- Half of a fixed vane ring between two rotor discs of a turbomolecular pump. Two identical halves slide in from the sides, past a finished rotor.
- Datum: underside of the rim, on the outlet side.
- The rim lies on a ring 110.94 mm across, bored 106 mm. The ring above has a recess 111 mm across, clamps the rim from 106 mm outward, and allows for a rim 0.5 mm thick.
- Rotor discs end at −0.75 mm and start again at 4.75 mm; keep 0.7 mm from both.
- The rotor's hub between them is 29 mm across. The next disc's blades reach from 54 to 104 mm diameter at 35°, and the vanes must slope the other way.
- Load: light clamping. Vacuum, up to 90 °C.
- 3,600 a year.

At 3,600 a year a press tool is worthwhile, and thin vanes at one angle suit sheet. Each half is stamped from 0.5 mm 5052-H32, soft enough to bend at a 0.5 mm inside radius.

Its 22 vanes are lanced on three sides and bent up 35° about their fourth, radial edge. They reach from 54 to 104 mm diameter, facing the rotor's blades. Webs 1.4 mm wide stay between them and tie the rim to the inner ring. The vanes widen outward and stand highest at their outer ends, about 3.8 mm, which leaves 0.95 mm to the next disc.

The rim is 110.8 mm across, to drop into the 111 mm recess. The 32 mm bore clears the hub by 1.5 mm. Each half stops 0.1 mm short of the centre line, so two halves never jam against each other.

CAD program (CadQuery, mm):

```python
"""Steep stator half."""

from math import radians, tan
import cadquery as cq

ANGLE, ROOT_D = 35, 54
ROTOR_D = 104
STATOR_D, STATOR_BORE, STATOR_T, VANES, VANE_WEB, VANE_BEND, SPLIT = 110.8, 32, 0.5, 22, 1.4, 0.5, 0.1
VANE_STEP = 178 / VANES
VANE_TURNS = [2 + k * VANE_STEP for k in range(VANES)]


def vane_flat():
    """A vane before it is bent up: lanced on three sides, with its root along x."""
    inner, outer = ROOT_D / 2, ROTOR_D / 2
    return [(outer, 0), *[(r, r * tan(radians(VANE_STEP)) - VANE_WEB) for r in (outer, inner)], (inner, 0)]


vane_allowance = radians(ANGLE) * (VANE_BEND + 0.38 * STATOR_T)

root_z = STATOR_T + VANE_BEND
blade = (
    cq.Workplane("XY")
    .polyline([(x, -max(y - vane_allowance, 0)) for x, y in vane_flat()[::-1]])
    .close()
    .extrude(STATOR_T)
    .rotate((0, 0, root_z), (-1, 0, root_z), ANGLE)
)
vane = (
    cq.Workplane("XZ")
    .moveTo(ROOT_D / 2, 0)
    .rect((ROTOR_D - ROOT_D) / 2, STATOR_T, centered=False)
    .revolve(ANGLE, (0, root_z), (-1, root_z))
    .union(blade)
)
window = (
    cq.Workplane("XY")
    .polyline([(x, -y) for x, y in vane_flat()[::-1]])
    .close()
    .extrude(STATOR_T)
)

half = (
    cq.Workplane("XY")
    .circle(STATOR_D / 2)
    .circle(STATOR_BORE / 2)
    .extrude(STATOR_T)
    .cut(
        cq.Workplane("XY", origin=(0, -SPLIT, 0))
        .box(2 * STATOR_D, STATOR_D, STATOR_T, centered=(True, False, False))
    )
)
for turn in VANE_TURNS:
    half = half.cut(window.rotate((0, 0, 0), (0, 0, 1), -turn))
for turn in VANE_TURNS:
    half = half.union(vane.rotate((0, 0, 0), (0, 0, 1), -turn))

result = half
```
